A 220 V motor coil needs a carrier that insulates it from an earthed steel can. Datum: can axis, on the floor; leads at 0°.
- Coil: 12,000 turns, 0.067 mm over enamel, fill below 70%, outside radius 19.5; its start must get out past the layers.
- Floor: flat to radius 21.75, 1 mm thick, with an 8.6 × 4.2 lead slot at radius 21. The can's wall has an inside radius of 23.75.
- Pole teeth inside reach radius 11.6, widest at their roots, top and bottom.
- Steel plate above: underside at 11.0, 1 mm thick. The bobbin aligns it by two 2.5 mm holes at radius 19, 123° and 303°. Its notch is 14.3 wide from radius 18.05 outward.
- Two 2.4 mm leads, 4.4 apart, at radius 21; a 9 mm wide guide slides in round them, its back at radius 22.2 to 23.
- Two terminals, stems 0.5 × 1.1 × 2, 9.4 apart at radius 20.2, standing 2.5 mm or more from steel.
- 300,000 a year; flame-retardant.

The bobbin touches live parts and has thin walls, so it is injection moulded in flame-retardant glass-filled PBT.

The bore is 11.7 mm in radius at mid-height and opens by draft towards both ends, where the pole teeth are widest. The barrel's outside radius is 12.6. With 8.9 mm between flanges, the coil has 6.9 × 8.9 = 61 mm², and the wire fills 69% of it.

The lower flange stops at radius 21.7, just inside the floor's corner radius. The height over the flanges is 10.9 mm, which leaves 0.1 mm under the plate. A groove 0.4 mm deep under the upper flange leads the coil's start out past the layers.

A block 4.8 mm high rises through the plate's notch, and its top is 3.7 mm above the steel. The terminals' stems reach 2 mm down into it, to 1.7 mm above the plate and 1.9 mm aside from the notch's edge. That puts them √(1.7² + 1.9²) = 2.55 mm from steel, just over the 2.5 mm needed. Below, a spigot with 0.8 mm walls lines the floor slot. Two 2.4 mm pegs, 3 mm tall and tapered, turn the plate into line. Nothing stands between the flanges, so two slides can form the winding room.

The model, in build123d:

```python
"""Bobbin. The leads lie on +x. Nothing stands between the flanges, so the coil is wound with its terminals fitted."""

from math import cos, radians, sin, tan
from build123d import *

def polar(r, angle):
    return Vector(r * cos(radians(angle)), r * sin(radians(angle)))


SHEET = 1.0
PLATE_Z = 12.0
WALL, DRAFT = 0.8, 0.6
BOBBIN_H, BOBBIN_BORE_R, LOWER_FLANGE_R, UPPER_FLANGE_R = PLATE_Z - SHEET - 0.1, 11.7, 21.7, 23.3
START_GROOVE_W, START_GROOVE_H = 0.8, 0.4
COIL_BORE_R, COIL_R, COIL_H = 12.6, 19.5, BOBBIN_H - 2 * WALL - START_GROOVE_H
COIL_END_D = 0.3
COIL_END_R = 19.2
PEG_D, PEG_H, PEGS = 2.4, 3.0, [polar(19, a) for a in (30, 210)]  # they turn the pole plate into line before it grips
LEAD_ANGLE, LEAD_R, LEAD_PITCH, LEAD_D, LEAD_HOLE_D = -93, 21.0, 4.4, 2.4, 2.5
SPIGOT_W = LEAD_HOLE_D + 2 * WALL
BLOCK_L = 12.8
BLOCK_W = 4.0
BLOCK_H = 4.8
TAG_R = LEAD_R + (LEAD_D - BLOCK_W) / 2
TAG_PITCH = 9.4
TAG_T = 0.5
STEM_W = 1.1
STEM_L = 2.0
GUIDE_L = 9.0
UP = (Align.CENTER, Align.CENTER, Align.MIN)
DOWN = (Align.CENTER, Align.CENTER, Align.MAX)

with BuildPart() as bobbin:
    with BuildSketch(Plane.XZ):
        mouth = BOBBIN_BORE_R + BOBBIN_H / 2 * tan(radians(DRAFT))
        Polygon((mouth, 0), (LOWER_FLANGE_R, 0), (LOWER_FLANGE_R, WALL), (COIL_BORE_R, WALL), (COIL_BORE_R, WALL + COIL_H),
                (UPPER_FLANGE_R, WALL + COIL_H), (UPPER_FLANGE_R, BOBBIN_H), (mouth, BOBBIN_H), (BOBBIN_BORE_R, BOBBIN_H / 2), align=None)
    revolve(axis=Axis.Z)
    with BuildSketch(Plane.XY.offset(BOBBIN_H)):
        with Locations(*[at.rotate(Axis.Z, -LEAD_ANGLE) for at in PEGS]):
            Circle(PEG_D / 2)
    extrude(amount=PEG_H, taper=2)
    with BuildSketch(Pos(LEAD_R, 0, WALL)):  # spigot that lines the opening in the can's floor
        SlotCenterToCenter(LEAD_PITCH, SPIGOT_W, rotation=90)
    extrude(amount=-WALL - SHEET)
    with BuildSketch(Pos(TAG_R, 0, BOBBIN_H)):  # terminal block
        RectangleRounded(BLOCK_W, BLOCK_L, 1.2)
    extrude(amount=BLOCK_H, taper=1)
    with Locations((TAG_R, 0, BOBBIN_H + BLOCK_H)), GridLocations(0, TAG_PITCH, 1, 2):
        Box(TAG_T, STEM_W, STEM_L, align=DOWN, mode=Mode.SUBTRACT)
    with Locations((LEAD_R, 0, WALL)), GridLocations(0, LEAD_PITCH, 1, 2):
        Hole(LEAD_HOLE_D / 2, WALL + SHEET)
    with BuildSketch(Pos(UPPER_FLANGE_R, 0, WALL + COIL_H)):  # a slot for each coil end and its lead
        with GridLocations(0, LEAD_PITCH, 1, 2):
            SlotOverall(2 * (UPPER_FLANGE_R - COIL_END_R + COIL_END_D), LEAD_HOLE_D)
    extrude(amount=2 * BLOCK_H, taper=-DRAFT, mode=Mode.SUBTRACT)
    with Locations((LEAD_R + LEAD_D, 0, WALL + COIL_H)):  # seat for the back of the lead guide
        Box(LEAD_D, GUIDE_L + 0.2, BOBBIN_H, align=UP, mode=Mode.SUBTRACT)
    with Locations((COIL_BORE_R, -LEAD_PITCH / 2, WALL + COIL_H)):  # groove that leads the start in past the layers
        Box(COIL_R, START_GROOVE_W, START_GROOVE_H, align=(Align.MIN, Align.CENTER, Align.MIN), mode=Mode.SUBTRACT)

result = bobbin.part
```
